One lever on each side of a shaver holds the pull-off head and lets it go when a finger presses the side of the case; that makes 600,000 a year. With x from the case's centre line and y from the head joint toward the base, the lever turns on a boss at (21, 9), about 4.7 mm thick, in a space 6.9 mm high; it reaches through a slot (x = 21.3 to 24.1, 5 mm high) in a 1.6 mm bulkhead to a bar in the head, whose outer side is at x = 21.5 and whose far face is at y = -3.5. The side wall's inner face is at x = 25.5, with a 7.2 mm hole at y = 21.7 for the finger's push; a 3.5 mm coil spring stands on a seat at x = 19.6, y = 21.5, needs 7 mm of length and gives 3.6 N there, while the head pushes outward with about 2 N on the pair, and hair must not pass the slot.

Hook, pivot and button can be one lever, moulded in ABS. It is symmetrical about its mid-plane, so the same piece, turned over, serves both sides.

The hook's barb reaches 1 mm over the bar, with 0.2 mm of play above it. Its sloping tip lets the head push it aside. The barb is 12.7 mm from the pivot and the button 12.5 mm, so 1 mm at the barb costs about 1 mm at the finger. The lever can swing 6°, or 1.3 mm.

A flange, 0.3 mm behind the bulkhead, covers the slot throughout the swing and stops the lever against the side wall. At rest the arm lies on the same wall.

The 6.4 mm button stands 0.8 mm proud of the case's side, and 1.1 mm proud of the panel round it, which is sunk 0.3 mm. A 3.9 mm pocket in its back holds the spring, with 1.2 mm of plastic left in front. A slide forms that pocket.

The part in FreeCAD (millimetres):

```python
"""Head catch. A lever whose hook holds the head, and whose flange covers the hook's slot and stops it.

Drawn about its pivot, which is at (21, 9) in the case, and its mid-plane: x runs outward, y toward the base.
"""

import FreeCAD as App
import Part
from FreeCAD import Vector
from math import degrees, radians, sin, sqrt, tan

DRAFT = 0.6
PLAY = 0.1
GAP = 0.2
WALL = 1.5
RIB = 1.2
WIDTH = 54
BAND = 1.6
SIDE = WIDTH / 2
RELEASE_Y = 21.5
RELEASE_D = 6.4
ROOM = SIDE - WALL
SCREW_X = 21
PIVOT_Y = 9
BOSS_D = 4.9
LATCH_X, LATCH_Z, HOOK_W, HOOK_H, HOOK_BARB, HUB_D, HUB_H, CATCH_SWING, SEAT_X = 21.5, 3.5, 1.2, 4.6, 1, 7.2, 6.6, 6, 19.6
RETURN_D, RETURN_L = 3.5, 7

X, Z = Vector(1, 0, 0), Vector(0, 0, 1)


def polygon_face(points):
    return Part.Face(Part.makePolygon(points + points[:1]))


hook, ledge, flange = LATCH_X + PLAY - SCREW_X, -PIVOT_Y - LATCH_Z - GAP, BAND + 0.3 - PIVOT_Y
barb, tip, arm, reach = hook - PLAY - HOOK_BARB, ledge - 3.3, ROOM - SCREW_X, RELEASE_Y - PIVOT_Y
face, r, stop = arm + WALL + 0.8, RELEASE_D / 2, arm + flange * sin(radians(CATCH_SWING))

hook_body = polygon_face([
    Vector(x, y, -HOOK_H / 2) for x, y in
    [(hook + HOOK_W + 0.3, 0), (hook, 0), (hook, ledge), (barb, ledge), (barb, ledge - 0.4),
     (hook + 0.4, tip), (hook + 0.8, tip), (hook + HOOK_W, ledge)]
]).extrude(Z * HOOK_H)

# The arm's inner edge runs into the hub here
inner, root = Vector(arm - WALL, reach, 0), Vector(RIB, 3, 0)
along = (inner - root).normalize()
offset = root.dot(along)
meet = root + along * (sqrt(offset ** 2 - root.dot(root) + (HUB_D / 2) ** 2) - offset)

# Counterclockwise from the hub, round the flange and the arm, and back to the hub
lever_profile = [Vector(x, y, 0) for x, y in
                 [(0, -HUB_D / 2), (0, flange + RIB), (-1, flange + RIB), (-1, flange), (stop, flange),
                  (stop, flange + RIB), (stop - 0.6, flange + 2 * RIB), (arm, 5), (arm, reach + r + RIB),
                  (arm - WALL, reach + r + RIB)]] + [inner, meet]

# Inward normals of the edges, with the hub's own at both ends
normals = [Vector(a.y - b.y, b.x - a.x, 0).normalize() for a, b in zip(lever_profile, lever_profile[1:])]
normals = [lever_profile[0] * (-2 / HUB_D)] + normals + [meet * (-2 / HUB_D)]

# The sides lean in by the draft from the mid-plane up, and round each inside corner as a cone
rise = Z * (HUB_H / 2)
inset = HUB_H / 2 * tan(radians(DRAFT))
tops, cones, rim = [], [], []
for point, before, after in zip(lever_profile, normals, normals[1:]):
    if before.cross(after).z > 0:
        top = point + (before + after) * (inset / (1 + before.dot(after))) + rise
        tops.append((top, top))
    else:
        top = point + before * inset + rise
        tops.append((top, point + after * inset + rise))
        angle = degrees(before.getAngle(after))
        cones.append(Part.LineSegment(point, top).toShape().revolve(point, -Z, angle))
        rim.append(Part.Vertex(top).revolve(point, -Z, angle))

hub_top = tops[-1][1]
hub_angle = 360 - degrees(meet.getAngle(lever_profile[0]))
cones.append(Part.LineSegment(meet, hub_top).toShape().revolve(Vector(0, 0, 0), Z, hub_angle))
rim.append(Part.Vertex(hub_top).revolve(Vector(0, 0, 0), Z, hub_angle))

sides = []
for i in range(len(lever_profile) - 1):
    start, end = tops[i][1], tops[i + 1][0]
    sides.append(polygon_face([lever_profile[i], lever_profile[i + 1], end, start]))
    rim.append(Part.LineSegment(start, end).toShape())

lid = Part.Face(Part.Wire(Part.sortEdges(rim)[0]))
half = Part.Compound(sides + cones + [lid])
lever = Part.makeSolid(Part.Shell(half.Faces + half.mirror(Vector(0, 0, 0), Z).Faces))

pivot = Part.makeCylinder(BOSS_D / 2, 2 * HUB_H, Vector(0, 0, -HUB_H))

button = polygon_face([
    Vector(x, reach + y, 0) for x, y in
    [(arm - 1, 0), (face, 0), (face, r / 2), (face - 0.3, r - 0.3), (face - 0.7, r - 0.1), (arm - 1, r)]
]).revolve(Vector(0, reach, 0), X, 360)

spring_seat = Part.makeCylinder(RETURN_D / 2 + GAP, RETURN_L, Vector(SEAT_X - SCREW_X, reach, 0), X)

result = hook_body.fuse(lever).cut(pivot).fuse(button).cut(spring_seat).removeSplitter()
Part.show(result)
```
